Behind the roller of our sweeper, grit escapes under the edge of a steel bulkhead. Close that gap down to the floor.

Heights are from the floor and widths from the machine's centre. The bulkhead's lower edge is at 18 mm. On its rear face are four M4 threads at a height of 28, at ±60 and ±180, and a steel strip 14 mm high goes over whatever you fit, under the screw heads. The roller's tunnel is open to ±203.5. The dust box sits behind with its underside at 44, so stay below 42.

Grit arrives at up to 4.4 m/s. The machine drives over door sills 10 mm high and reverses. The bottom edge will wear, and the owner's staff should be able to reset it. One per machine, 500 machines a year.

Whatever closes an 18 mm gap on a machine that crosses 10 mm sills has to bend and spring back, so this is a flap of 2 mm nitrile rubber. It is flat, and a simple cutting die makes it.

The flap is 408 mm wide, just past the tunnel's sides. Its lower edge hangs 0.5 mm above the floor, so it closes the gap without dragging on a flat one. The clamping strip ends at a height of 21, which leaves 20.5 mm of free rubber to fold backward over a sill. Forward it folds round the bulkhead's edge, with 17.5 mm free. The top edge is at 37, under the dust box.

The four holes are upright slots, 4.5 mm wide with 4 mm between their end centres. As the edge wears, the screws are loosened and the flap is moved down by up to 2 mm.

The part in build123d (millimetres):

```python
"""Rear skirt, lying flat: y = 0 is the line of the screws, 28 above the floor, and +y is up."""

from build123d import *

CLEAR = {3: 3.4, 4: 4.5, 5: 5.5, 6: 6.6, 8: 8.4}  # clearance holes
SKIRT_T = 2
SKIRT_SCREWS = (-180, -60, 60, 180)
SKIRT_GAP = 0.5
REAR_SKIRT_Z = 28
CUT = Mode.SUBTRACT


def rounded(corners, radii):
    """A polygon with one radius, or a radius for each corner."""
    radii = radii if isinstance(radii, list) else [radii] * len(corners)
    with BuildSketch(mode=Mode.PRIVATE) as outline:
        Polygon(*corners, align=None)
        for corner, r in zip(corners, radii):
            if r:
                fillet(outline.vertices().sort_by_distance((*corner, 0))[0], r)
    face = outline.sketch.face()
    return face if face.normal_at().Z > 0 else -face


outline = [(-204, SKIRT_GAP - REAR_SKIRT_Z), (204, SKIRT_GAP - REAR_SKIRT_Z), (204, 9), (-204, 9)]
screws = SKIRT_SCREWS
t = SKIRT_T
slot = 4

with BuildPart(mode=Mode.PRIVATE) as part:
    with BuildSketch():
        add(rounded(outline, 2))
        with Locations(*[(x, 0) for x in screws]):
            SlotCenterToCenter(slot, CLEAR[4], rotation=90, mode=CUT) if slot else Circle(CLEAR[4] / 2, mode=CUT)
    extrude(amount=t)

result = part.part
```
